Two splayed rear legs of a 100 kg spraying drone must be tied together so that they do not spread in a 2 g landing, and the tie also carries a 140 g radar. Measured from the middle of the machine, a round-bottomed channel 25.2 mm wide in each leg's clamp begins 185 mm out and has a level fore-and-aft M4 bolt at 198 mm, while the clamp's own M4 bolt crosses the same channel at 249 mm, in lugs 10 mm wide; the radar's hanger has an eye of 25.1 mm bore from 22 to 36 mm on one side, with another fore-and-aft M4 bolt at 29 mm. A leg's foot stands 145 mm outside its top, with 490 N on it, and the tie lies 331 mm below that top; it works in mud, rain and chemicals, and 1,000 are made a year.

If the leg's top were a free pivot, the tie would pull with 490 × 145 / 331 = 215 N. That is little, so the neighbours settle the section: a 25 mm round tube fills both the channels and the hanger's eye.

With a 1.5 mm wall in 6061-T6, the section through a bolt hole is about 97 mm² and sees 2 MPa. The M4 bolt bears on two walls with 215 / (2 × 4 × 1.5) = 18 MPa. The tube weighs about 140 g.

It is sawn 476 mm long. Each end therefore stops at 238 mm and leaves about 6 mm before the lugs of the clamp's bolt, which can draw its clamp shut without touching the tube. The three 4.5 mm cross holes, at 198 mm on both sides and at 29 mm on one, all run the same way, so one jig drills them without turning the tube. It is anodised after drilling, so that the holes too are protected from mud and chemicals.

The model, in CadQuery:

```python
"""Rear bar. It runs along z from one end, so the middle of the machine is at z = 238, and y lies fore and aft."""

import cadquery as cq

LEG_WALL = 1.5
REAR_BAR = 25
BAR_END = 238
BAR_BOLT = 198
REAR_RADAR_X = (-52, 22)
HANGER_T = 14
HANGER_X = REAR_RADAR_X[1] + HANGER_T / 2
CLEAR = {3: 3.4, 4: 4.5, 5: 5.5, 6: 6.6, 8: 9}


def tube(d, length, holes):
    """Round tube up the z axis, with cross holes along y at the given heights."""
    drills = (
        cq.Workplane("XZ")
        .pushPoints([(0, z) for z in holes])
        .circle(CLEAR[4] / 2)
        .extrude(d, both=True)
    )
    return (
        cq.Workplane("XY")
        .circle(d / 2)
        .circle(d / 2 - LEG_WALL)
        .extrude(length)
        .cut(drills)
    )


def rear_bar_tube():
    return REAR_BAR, 2 * BAR_END, [BAR_END + x for x in (-BAR_BOLT, HANGER_X, BAR_BOLT)]


result = tube(*rear_bar_tube())
```
